The encoder cable leaves a servo motor through the top of its rear cover. This part holds it there, and people will lift the motor by that cable: allow 50 N of pull, plus twist.

Datum: the cover's top face on the cable's axis, x across, y rearward, z up. The cable is 6.2 mm thick and leaves straight up. A rubber grommet lies on the cover with a flange 16 × 11.8 mm with round ends, 1.5 thick, and must be pressed down. On it stands a hexagonal metal sleeve crimped to the cable, 8 mm across flats and 5 mm long. The cover has M2.5 threads at x ±16.6, y 3.5.

Room: x ±19.8, y −8 to 15, z up to 25. It sees splashes and oil. 40,000 a year.

The pull should end in this part and not in the wires, so the crimped sleeve is trapped under its roof. A hexagonal seat, 8.4 mm across flats, stops twist. The hole above it narrows to 6.4 mm, so the sleeve cannot follow the cable out. The 50 N bears on about 23 mm² of roof, which is 2 MPa, and the roof is 2 mm thick there.

PA6 with 30% glass stands oil and is stiff enough for thin walls, and the whole shape comes out of a two-part mould with 1° draft.

The grommet's seat is 1.3 mm deep for its 1.5 mm flange, so the two screws press the rubber by 0.2 mm. The hood is 27 mm wide and 8.5 mm high, rounded at the back. It is hollow, with 1.6 mm walls and a round sleeve of plastic about the hexagon, which avoids thick sections that sink. The screw ears are 1.6 mm thick and widen toward the hood.

CAD program (FreeCAD, mm):

```python
"""Encoder outlet. Origin on the cover, under the cable; y toward the rear, z up."""

import math
import FreeCAD as App
import Part
from FreeCAD import Vector

CLEARANCE = {2.5: 2.9, 3: 3.4}
OUTLET_W = 27
OUTLET_FRONT = 7
OUTLET_REAR = 14
OUTLET_H = 8.5
OUTLET_WALL = 1.6
OUTLET_SCREW_X = 16.6
OUTLET_SCREW_Y = 3.5
OUTLET_LUG_R, OUTLET_LUG_T, OUTLET_LUG_FLARE = 2.8, 1.6, 30
GROMMET_FLANGE = (16, 11.8)
GROMMET_T = 1.5
SIGNAL_FERRULE, FERRULE_PLAY = (8, 5), 0.2  # across flats and length of the sleeve that is crimped on the jacket
PLASTIC_DRAFT = 1
SIGNAL_D = 6.2
OUTLET_SCREWS = [(OUTLET_SCREW_X, OUTLET_SCREW_Y), (-OUTLET_SCREW_X, OUTLET_SCREW_Y)]


def slope(degrees):
    return math.tan(math.radians(degrees))


def polar(radius, degrees):
    return radius * math.cos(math.radians(degrees)), radius * math.sin(math.radians(degrees))


def drafted(profile, height):
    """Solid between profile(z, draft) at the bottom and at the given height."""
    return Part.makeLoft([profile(z, z * slope(PLASTIC_DRAFT)) for z in (0, height)], True, True)


def outlet_side(inset):
    """Side view of the outlet's hood, smaller by inset: a leaning front, a flat top and a round back."""
    top, front, rear = OUTLET_H - inset, inset - OUTLET_FRONT, OUTLET_REAR - inset
    points = [(rear - 0.05, 1.2), (rear, 0), (front, 0), (front + top * slope(3), top), (4, top)]
    points = [Vector(-OUTLET_W, y, z) for y, z in points]
    # the back's arc leaves the top tangentially
    run, drop = rear - 0.05 - 4, top - 1.2
    radius = (run**2 + drop**2) / (2 * drop)
    half_turn = math.atan2(drop, run)
    middle = Vector(-OUTLET_W, 4 + radius * math.sin(half_turn), top - radius + radius * math.cos(half_turn))
    back = Part.Arc(points[-1], middle, points[0]).toShape()
    side = Part.Face(Part.Wire(Part.makePolygon(points).Edges + [back]))
    return side.extrude(Vector(2 * OUTLET_W, 0, 0))


def outlet_plan(inset, height):
    def plan(z, draft):
        radius = 2.5 - inset - draft
        x = OUTLET_W / 2 - inset - draft - radius
        y = (OUTLET_FRONT + OUTLET_REAR - 0.2) / 2 - inset - draft - radius
        middle = (OUTLET_REAR - OUTLET_FRONT) / 2
        corners = [(x, y, 0), (-x, y, 90), (-x, -y, 180), (x, -y, 270)]
        arcs = [
            Part.makeCircle(radius, Vector(cx, middle + cy, z), Vector(0, 0, 1), turn, turn + 90)
            for cx, cy, turn in corners
        ]
        edges = []
        for arc, following in zip(arcs, arcs[1:] + arcs[:1]):
            edges += [arc, Part.makeLine(arc.Vertexes[-1].Point, following.Vertexes[0].Point)]
        return Part.Wire(edges)

    return drafted(plan, height)


def ear(z, draft):
    radius = OUTLET_LUG_R - draft
    (out, half), root = polar(radius, 90 - OUTLET_LUG_FLARE), OUTLET_W / 2 - 1
    tip = OUTLET_SCREW_X + out
    wide = half + (tip - root) * slope(OUTLET_LUG_FLARE)
    points = [(tip, half), (root, wide), (root, -wide), (tip, -half)]
    points = [Vector(x, OUTLET_SCREW_Y + y, z) for x, y in points]
    end = Part.Arc(points[-1], Vector(OUTLET_SCREW_X + radius, OUTLET_SCREW_Y, z), points[0]).toShape()
    return Part.Wire(Part.makePolygon(points).Edges + [end])


def ferrule_seat(z, draft):
    radius = (SIGNAL_FERRULE[0] / 2 + FERRULE_PLAY - draft) / math.cos(math.radians(30))
    corners = [polar(radius, turn) for turn in range(0, 360, 60)]
    return Part.makePolygon([Vector(x, y, z) for x, y in corners], True)


outlet = outlet_plan(0, OUTLET_H + 1).common(outlet_side(0))

# ears that widen toward the hood
lug = drafted(ear, OUTLET_LUG_T)
other_lug = lug.rotated(Vector(0, OUTLET_SCREW_Y, 0), Vector(0, 0, 1), 180)
outlet = outlet.multiFuse([lug, other_lug]).removeSplitter()

room = outlet_plan(OUTLET_WALL, OUTLET_H).common(outlet_side(OUTLET_WALL))
room = room.cut(Part.makeCone(SIGNAL_FERRULE[0] / 2 + 1.9, SIGNAL_FERRULE[0] / 2 + 2.1, OUTLET_H))
outlet = outlet.cut(room)

# seats of the grommet's flange and of the ferrule, which takes pull and twist of the cable
length, width = [size + 0.4 for size in GROMMET_FLANGE]
r = width / 2
x = length / 2 - r
slot = Part.Wire([
    Part.makeLine(Vector(-x, -r, 0), Vector(x, -r, 0)),
    Part.Arc(Vector(x, -r, 0), Vector(x + r, 0, 0), Vector(x, r, 0)).toShape(),
    Part.makeLine(Vector(x, r, 0), Vector(-x, r, 0)),
    Part.Arc(Vector(-x, r, 0), Vector(-x - r, 0, 0), Vector(-x, -r, 0)).toShape(),
])
outlet = outlet.cut(Part.Face(slot).extrude(Vector(0, 0, GROMMET_T - 0.2)))
outlet = outlet.cut(drafted(ferrule_seat, GROMMET_T + SIGNAL_FERRULE[1]))
outlet = outlet.cut(Part.makeCone(SIGNAL_D / 2 + 0.25, SIGNAL_D / 2 + 0.1, OUTLET_H))
for x, y in OUTLET_SCREWS:
    outlet = outlet.cut(Part.makeCylinder(CLEARANCE[2.5] / 2, OUTLET_H + 2, Vector(x, y, -1)))

result = outlet.removeSplitter()
Part.show(result)
```
